A conveyor roller turns on two ball bearings, 12 mm bore and 8 mm wide, about a fixed axle that stands between two steel rails 357 mm apart. At each end an M8 × 16 screw comes through the 3 mm rail, and a 3 mm spacer sits between rail and bearing; the front bearing has to be located with 0.1 to 0.3 mm of play, the rear one needs at least 1 mm of free movement, and the roller's inner parts leave a bore of 22 mm. One roller may carry 300 N, two drive chains at its front end may pull it with 210 N each, and 700 axles are needed a year for dry indoor use.

The axle doubles as a distance bar, so its length is the full 357 mm and the screws clamp the rails against its ends. That also keeps it from turning.

I turn it from 14 mm bright bar. This gives each 11.99 mm journal a 1 mm shoulder that touches only the bearing's inner ring. The front journal is 11.2 mm long: 3 for the spacer, 8 for the bearing and 0.2 of play. The rear one is 12.2 mm, which lets that bearing float by 1.2 mm.

Each end has an M8 thread 16 mm deep; the screw uses 13. The thread leaves a 2 mm wall in the journal, the weakest section. There half the load and both chains, at worst 150 + 420 = 570 N in one direction, act 7 mm from the rail, and 3,990 N mm over 136 mm³ is 29 MPa, which is little for steel.

Free-cutting steel suits drilling and tapping both ends. Zinc plating is enough indoors. A layer of 5 µm adds 0.01 mm to a diameter, so I turn the journals to 11.98 mm, and they measure 11.99 mm when plated.

The model, in CadQuery:

```python
"""Roller axle. Its middle is z = 0, and +z points to the rear."""

import cadquery as cq

THIN = 1.5
PED_L = 400
BEARING_BORE = 12
BEARING_W = 8
AXLE_D, SPACER, END_PLAY, END_FLOAT = 14, 3, 0.2, 0.7
ROLLER_PLAY = 0.5  # of a roller between its two spacers
STANDOFF = 20  # from a roller rail to the end panel
RAIL_X = PED_L / 2 - THIN - STANDOFF
ROLLER_END = RAIL_X - SPACER


def blind(body, face, m, core, thread, hole):
    """Blind tapped hole, down from the middle of a face: the thread, then the rest of the drilled core."""
    return body.faces(face).workplane().cboreHole(core, m, thread, depth=hole)


def turned(profile):
    """Revolves a half section of (radius, z) corners about z."""
    return cq.Workplane("XZ").polyline(profile).close().revolve(360, (0, 0), (0, 1))


JOURNAL_D, AXLE_THREAD, AXLE_HOLE = BEARING_BORE - 0.01, 16, 20


def journal(way, play):
    shoulder = ROLLER_END - BEARING_W - play
    return [(r, way * z) for r, z in ((JOURNAL_D / 2 - 0.5, RAIL_X), (JOURNAL_D / 2, RAIL_X - 0.5), (JOURNAL_D / 2, shoulder), (AXLE_D / 2, shoulder))]


FIXED_END, FREE_END = journal(-1, END_PLAY), journal(1, ROLLER_PLAY + END_FLOAT)

axle = turned([(0, RAIL_X), *FREE_END, *FIXED_END[::-1], (0, -RAIL_X)])
for end in (">Z", "<Z"):
    axle = blind(axle, end, 8, 6.8, AXLE_THREAD, AXLE_HOLE)

result = axle
```
